The slitter of a sheet metal brake rolls along the clamp bar, and this body joins its rollers, knife block, handle and keeper; x runs right from the knives' axes, y back from the bend and z up from the sheet. Two 28 mm grooved rollers and two 22 mm plain ones turn on M5 screws at x = -28 and 102: the grooved ones on a face through y 70.8, z 60.9 that leans 60 degrees and looks back and down, the plain ones on a face through y 30, z 30 that looks down the bar's 30 degree slope, 11 mm above it. The keeper's M5 screws are on the first face at x = 45 and 75, the knife block fits under z = 84 and ahead of y = -37 with M6 screws at x = -30 and 60, y = -43, and the handle stands on z = 108 with an M6 screw at x = 100, y = 48, taking an 80 N push to the left at z = 151, outdoors; 2,000 a year.

All the seats run parallel to the travel, so one extruded section supplies them. Both roller faces, at 60 degrees to the horizontal, come from the die, and only holes are machined. The 6061 profile is sawn to 166 mm, which covers the grooved rollers with 4 mm to spare at each end.

The section is a closed hollow, because the knife block hangs well ahead of the rollers and twists it. Walls are mostly 5 mm. The rear wall and the plain rollers' rib are 8 mm, to give the M5 screws thread, and so is the roof under the handle. The rib ends 3 mm above the clamp bar.

A 5 mm lip lies on the knife block, and a 22 mm high shoulder behind squares it up. The push makes 80 x 151 = 12 N m, or 137 N over the 88 mm from the leading rollers to the keeper. A 12 mm hole through the floor lets the handle's screw and its key reach the roof from below.

The model, in CadQuery:

```python
"""Carriage."""

from math import cos, radians, sin
import cadquery as cq

M5 = 5
M6 = 6
M8 = 8
M10 = 10
M16 = 16
CLEARANCE = {M5: 5.5, M6: 6.6, M8: 9, M10: 10.5, M16: 16.5}
SLOPE_START, SLOPE_ANGLE = (19, 11), 30
TRACK_CENTRE, TRACK_RADIUS = (72, 44), 3
TRACK_TILT = 60
CUT_Y = -50  # the knives cut here, in the middle of their block's thickness
BLOCK_TOP = 84
BLOCK_THICK = 26
BLOCK_FRONT, BLOCK_REAR = CUT_Y - BLOCK_THICK / 2, CUT_Y + BLOCK_THICK / 2
BLOCK_SCREW_X = (-30, 60)
BLOCK_SCREW_Y = CUT_Y + 7
BEARINGS = {3200: (10, 16, 30, 14), 688: (8, 10.6, 16, 5)}  # bore, inner ring, outside and width, to ISO 15
CARRIAGE_LEFT, CARRIAGE_LENGTH = -46, 166
CARRIAGE_TOP, CARRIAGE_ROOF, CARRIAGE_EAVE = 108, (28, 58), (90, 82)
CARRIAGE_WALL, CARRIAGE_PAD, CARRIAGE_FLOOR = 5, 8, 62
SUPPORT_RIB, RIB_CLEARANCE = 19, 3  # up the clamp bar's slope, and over it
ROLLER_X = (-28, 102)
ROLLER_D = 22
ROLLER_BEARING = BEARINGS[688][3]
ECCENTRIC_SHOULDER = 7
ROLLER_AT = ECCENTRIC_SHOULDER + ROLLER_BEARING / 2
KEEPER_X = 60
KEEPER_SCREW_PITCH = 30
GRAB_X, GRAB_Z = 100, 151
GRAB_REAR_LEG = [(48, 106, 22, 18), (48, 125, 20, 15), (46, GRAB_Z, 18, 14)]
GRAB_SPOT_D = 12
GRAB_REAR_SCREW_Y = GRAB_REAR_LEG[0][0]
SIDES = (-1, 1)
RIGHT = (1, 0, 0)


def step(start, angle, along, aside=0):
    """The point that lies so far along a slanted line, and so far to its left."""
    c, s = cos(radians(angle)), sin(radians(angle))
    return start[0] + along * c - aside * s, start[1] + along * s + aside * c


def on_slope(along, above=0):
    return step(SLOPE_START, SLOPE_ANGLE, along, above)


def on_track(along, ahead=0):
    """From the middle of the track's bead, up its stem."""
    return step(TRACK_CENTRE, TRACK_TILT, along, ahead)


def facing(point, way):
    """A workplane whose z axis points the given way."""
    return cq.Workplane(cq.Plane(origin=point, xDir=RIGHT, normal=way))


def outline(*corners):
    """A polygon whose corners with a third number are rounded to that radius."""
    points = [corner[:2] for corner in corners]
    sketch = cq.Sketch().polygon([*points, points[0]])
    for u, v, *radius in corners:
        if radius:
            sketch = sketch.vertices(cq.selectors.NearestToPointSelector((u, v, 0))).fillet(radius[0]).reset()
    return sketch


AXLE_AT = TRACK_RADIUS + ROLLER_D / 2
TRACK_MOUNT = on_track(AXLE_AT, ROLLER_AT)


def carriage_section():
    """A hollow with a lip over the knife block, a rib for the support rollers, and a leaning rear wall and eave for the track rollers.

    Returns the outside and the hollow.
    """
    lip, belly, rib = BLOCK_TOP + CARRIAGE_WALL, ROLLER_D + RIB_CLEARANCE, SUPPORT_RIB + CARRIAGE_PAD
    y, z = CARRIAGE_EAVE

    def on_rear(along, inside=0):
        return step(TRACK_MOUNT, TRACK_TILT, along, inside)

    front = [(BLOCK_FRONT, BLOCK_TOP, 0.5), (BLOCK_REAR, BLOCK_TOP), (BLOCK_REAR, CARRIAGE_FLOOR, 1), (-2, CARRIAGE_FLOOR, 14), (*on_slope(-3, belly), 4)]
    support = [(*on_slope(*corner), 1) for corner in ((SUPPORT_RIB, belly), (SUPPORT_RIB, RIB_CLEARANCE), (rib, RIB_CLEARANCE), (rib, belly))]
    rear = [(*on_slope(40, belly), 4), (*on_rear(-9), 2), (*on_rear(21), 3), (y, z - 3, 1), (y, z + 1, 2)]
    roof = [(CARRIAGE_ROOF[1], CARRIAGE_TOP, 3), (CARRIAGE_ROOF[0], CARRIAGE_TOP, 10), (BLOCK_REAR + 2, lip, 10), (BLOCK_FRONT, lip, 1)]
    wall, floor, slope, ceiling = BLOCK_REAR + CARRIAGE_WALL, CARRIAGE_FLOOR + CARRIAGE_WALL, belly + CARRIAGE_WALL, CARRIAGE_TOP - CARRIAGE_PAD
    hollow = [(wall, floor, 2), (2, floor, 18), (*on_slope(5, slope), 2), (*on_slope(41, slope), 8), (*on_rear(-7.5, CARRIAGE_PAD), 2),
              (*on_rear(26, CARRIAGE_PAD), 2), (CARRIAGE_ROOF[1] + 1, ceiling, 2), (CARRIAGE_ROOF[0] - 7, ceiling, 10), (wall, BLOCK_TOP + 0.5, 2)]
    return outline(*front, *support, *rear, *roof), outline(*hollow)


DOWN_SLOPE = (0, *step((0, 0), SLOPE_ANGLE, -1))
REAR_WALL = facing((0, *TRACK_MOUNT), (0, *step((0, 0), TRACK_TILT, 0, -1)))
SUPPORT_FACE = facing((0, *on_slope(SUPPORT_RIB, ROLLER_D / 2)), DOWN_SLOPE)
ROLLER_AXLES = [(x, 0) for x in ROLLER_X]
KEEPER_SCREWS = [(KEEPER_X + side * KEEPER_SCREW_PITCH / 2, 0) for side in SIDES]

outside, hollow = carriage_section()
end = cq.Plane.named("YZ", origin=(CARRIAGE_LEFT, 0, 0))
carriage = (
    cq.Workplane(end).placeSketch(outside).extrude(CARRIAGE_LENGTH)
    .cut(cq.Workplane(end).placeSketch(hollow).extrude(CARRIAGE_LENGTH))
)

carriage = (
    carriage
    .cut(REAR_WALL.pushPoints(ROLLER_AXLES + KEEPER_SCREWS).circle(M5 / 2).extrude(-(CARRIAGE_PAD + 1)))
    .cut(SUPPORT_FACE.pushPoints(ROLLER_AXLES).circle(M5 / 2).extrude(-(CARRIAGE_PAD + 1)))
)

clearance_holes = [(GRAB_X, GRAB_REAR_SCREW_Y), *[(x, BLOCK_SCREW_Y) for x in BLOCK_SCREW_X]]
carriage = (
    carriage
    .cut(cq.Workplane("XY").pushPoints(clearance_holes).circle(CLEARANCE[M6] / 2).extrude(CARRIAGE_TOP + 1))
    # the screw and its key pass through the floor
    .cut(cq.Workplane("XY").center(GRAB_X, GRAB_REAR_SCREW_Y).circle(GRAB_SPOT_D / 2).extrude(CARRIAGE_TOP - CARRIAGE_PAD))
)

result = carriage
```
